In a pallet wrapper, a swinging roller keeps the film taut. A tension spring acts on it through a steel lever on its shaft, and this part is the lever's spring anchor.

The datum is the lever's upper face:
- The lever is 12 mm thick and 20 mm wide at this end. The anchor's axis is 45 mm from the shaft, at an 8.2 mm hole through the lever.
- The spring's centre line is 15.5 mm above the face. Its hook is 2.5 mm wire, 15 mm inside.
- The pull varies from 90 to 174 N as the lever swings through 30 degrees, many times for each pallet. The hook turns on the part and must stay at its height.
- A sheet cover is 72 mm above the face.
- The joint to the lever must never work loose.
- 300 a year, dry and indoors.

The load is small: 174 N at 15.5 mm is 2.7 N m, or 16 MPa at the foot of a 12 mm round. Mild steel S235 is ample for that, and it welds well, which settles the joint that may never loosen. But it is soft, and the hook turns on it under load: the groove must be greased at assembly and at each service, and its core checked for wear.

The post is turned from 12 mm bar. A groove 4 mm wide, centred 15.5 mm above the lever, keeps the 2.5 mm hook at its height and lets it swing. It is 2 mm deep, so 8 mm of core remains. Four millimetres of full diameter above it stop the hook from jumping off, and the 15 mm hook still passes over the 12 mm head.

Below the face, an 8 mm spigot, 7 mm long, sits in a hole in the lever. It places the post for welding. It has 0.1 mm of play all round, so the weld round the post's foot takes the side load. The post ends 21.5 mm above the lever, far below the cover. Post and lever are zinc-plated together, after welding: zinc under the weld would give off harmful fumes and make it porous.

The part in CadQuery (millimetres):

```python
"""Cam post."""

import cadquery as cq

HOOK_GROOVE = 2
CAM_Z = 599.5
CAM_T = 12
DANCER_SPRING_Z = 627
HOOK_POST_D = 12

groove = DANCER_SPRING_Z - CAM_Z - CAM_T

r, root = HOOK_POST_D / 2, HOOK_POST_D / 2 - HOOK_GROOVE

spigot = (
    cq.Workplane("XY", origin=(0, 0, -7))
    .circle(8 / 2)
    .extrude(7)
    .faces("<Z")
    .edges()
    .chamfer(0.5)
)
post = (
    cq.Workplane("XY")
    .circle(r)
    .extrude(groove + 6)
    .faces("<Z or >Z")
    .edges()
    .chamfer(0.5)
    .union(spigot)
)

# for the dancer spring's hook
hook_groove = (
    cq.Workplane("XY", origin=(0, 0, groove - 2))
    .circle(r + 1)
    .circle(root)
    .extrude(4)
)

result = post.cut(hook_groove)
```
